One reduction gear is to serve in nine places in a toy robot's arm, foot and launcher drives: 900,000 a year. Each place reduces 3 to 1 on the input side and passes the motion on to a slower wheel.

It turns freely on a 2 mm steel pin, greased. Module 0.5, 20 degrees. It is driven by a 12-tooth pinion (profile shift +0.3) at 12 mm centres. It drives wheels of 32, 36 or 44 teeth (shift −0.3) at 11, 12 or 14 mm.

Measured along the pin from its input end, the driving pinion covers at least −0.5 to 3.0 mm. The driven wheel lies somewhere between 3.2 and 8.4 mm, depending on the place. The tightest place has 8.9 mm between thrust faces.

The worst load is 30 N on the output teeth, over 4.6 mm of face, when a child forces an arm. The fastest place runs at 1,300 rpm with a light load.

Three to one from a 12-tooth pinion asks for 36 teeth, and the output centres ask for 12, so this is a 36-tooth wheel with a 12-tooth pinion in one piece. Injection moulded acetal runs on a steel pin without a bush.

The wheel is 2.5 mm wide and the pinion 6 mm long. The long pinion, from 2.5 to 8.5 mm, reaches the driven wheel in every place, which is what lets one gear serve them all. A shift of +0.3 keeps its 12 teeth from being undercut; the wheel has −0.3, so the centres stay standard. At 30 N the pinion's roots see about 30 / (4.6 × 0.5 × 0.33) = 40 MPa. That leaves out the corners: a sharp corner about doubles the stress, to 80 MPa, and acetal yields at about 65. So every root has a radius of 0.15 mm, which brings the factor down to about 1.35 and the stress to 40 × 1.35 = 54 MPa. The mating teeth stop 0.125 mm short of the root and clear it.

The bore is drafted for its core pin. It is closest, 2.1 mm, at the pinion's end, where the load is highest.

The gate sits in a ring pocket 0.6 mm deep in the wheel's face, so its stub can't rub on the thrust face.

CAD program (FreeCAD, mm):

```python
"""Double gear."""

import math
import FreeCAD as App
import Part
from FreeCAD import Vector

MODULE, SHIFT, BACKLASH = 0.5, 0.3, 0.06
ROOT_R = 0.15  # at the foot of every tooth, where a sharp corner would double the stress
PINION_T = 12
WHEEL_T = 36
WHEEL_W, PINION_W = 2.5, 6
GEAR_SINK = 0.6
GEAR_BORE = 2.2


def lean(length, draft):
    return abs(length) * math.tan(math.radians(draft))


def polar(r, angle):
    return r * math.cos(math.radians(angle)), r * math.sin(math.radians(angle))


def rod(d, z0, z1, draft):
    """A round boss or pin, d across at z0."""
    return Part.makeCone(d / 2, d / 2 - lean(z1 - z0, draft), abs(z1 - z0), Vector(0, 0, z0), Vector(0, 0, z1 - z0))


def gear(teeth, z0, z1, shift):
    """Involute spur teeth with rounded roots, one of them on +x."""
    alpha, r = math.radians(20), MODULE * teeth / 2
    base, root, tip = r * math.cos(alpha), r - MODULE * (1.25 - shift), r + MODULE * (1 + shift)

    def involute(a):
        return math.tan(a) - a

    def wide(at):
        half = (math.pi / 2 + 2 * shift * math.tan(alpha) - BACKLASH / MODULE) / teeth
        return math.degrees(half + involute(alpha) - involute(math.acos(min(base / at, 1))))

    flank = [(at, wide(at)) for at in (root, (max(root, base) + tip) / 2, tip)]
    flanks = [[Vector(*polar(at, 360 * k / teeth + s * a), z0) for at, a in flank[::-s]] for k in range(teeth) for s in (-1, 1)]
    edges = []
    for this, after in zip(flanks, flanks[1:] + flanks[:1]):
        edges.append(Part.Arc(*this).toShape())
        edges.append(Part.LineSegment(this[-1], after[0]).toShape())
    sharp = Part.Face(Part.Wire(edges)).extrude(Vector(0, 0, z1 - z0))
    feet = [e for e in sharp.Edges
            if e.BoundBox.ZLength > (z1 - z0) / 2 and math.hypot(e.CenterOfMass.x, e.CenterOfMass.y) < r]
    return sharp.makeFillet(ROOT_R, feet)


def long_bore(end):
    """Drafted, and closest at the pinion's end."""
    return rod(GEAR_BORE - 0.1, end + 0.1, -2, draft=-0.55)


wheel = gear(WHEEL_T, 0, WHEEL_W, -SHIFT)
pinion = gear(PINION_T, WHEEL_W, WHEEL_W + PINION_W, SHIFT)
part = wheel.fuse(pinion).removeSplitter()

sink = rod(14.4, -1, GEAR_SINK, draft=10).cut(rod(5, -1, 1, draft=-10))
part = part.cut(sink).cut(long_bore(WHEEL_W + PINION_W))

result = part
Part.show(result)
```
